A hydraulic boom on an underwater digger swings about a 25 mm pin at its foot. This part joins the boom's two side plates there and holds the bearings.

Positions are from the boom's middle plane:
- The side plates are 6 mm thick with inner faces 43 mm out. Their holes are cut to suit, with 0.3 mm of weld gap.
- The bracket's cheeks are 51 mm out on each side and must not rub on the plates.
- Two bronze bushes, 32.08 mm outside and 25 mm long, are pressed in, one from each end.
- Grease comes out of the pin at the middle plane and must reach both bushes.
- Load: up to 55 kN across the pin, from the boom cylinder at relief pressure.
- Slow swinging in silty water.
- 20 are needed a year.

A single tube through both plates ties them together at the foot and keeps the grease in between the bushes. I turn it from S355 bar, which welds well to the boom. Its bore is finished to 32 mm after welding, so heat can't pull the seats out of line.

It is 100 mm long. That puts each end 1 mm past its side plate and 1 mm short of the cheek, so the boss takes the side rubbing and the plates stay clear.

The outside is 45 mm, which leaves a 6.5 mm wall round the bushes. Each side plate takes half of the 55 kN: 27,500 / (45 x 6) is about 100 MPa of bearing stress. Between the bushes 50 mm of bore stays empty as a grease chamber that feeds both. A 1.5 mm chamfer at each end starts the bushes straight.

The model, in CadQuery:

```python
"""Foot boss, along z from one end at z = 0; the boom's middle plane is at z = 50."""

import cadquery as cq

BOSS_LEAD = 1.5
BUSH = 32
BOSS_D = 45
BRACKET_IN = 51


def ring_profile(bore, d, length, lead=0.5, edge=0.5):
    return [(bore + 2 * lead, 0), (d - 2 * edge, 0), (d, edge), (d, length - edge), (d - 2 * edge, length), (bore + 2 * lead, length), (bore, length - lead), (bore, lead)]


def boss_profile(length, bore=BUSH):
    return ring_profile(bore, BOSS_D, length, BOSS_LEAD + (BUSH - bore) / 2, 0.5)


FOOT_BOSS = 2 * BRACKET_IN - 2
length = FOOT_BOSS
profile = boss_profile(length)

result = (
    cq.Workplane("XZ")
    .polyline([(d / 2, z) for d, z in profile])
    .close()
    .revolve(360, (0, 0, 0), (0, 1, 0))
)
```
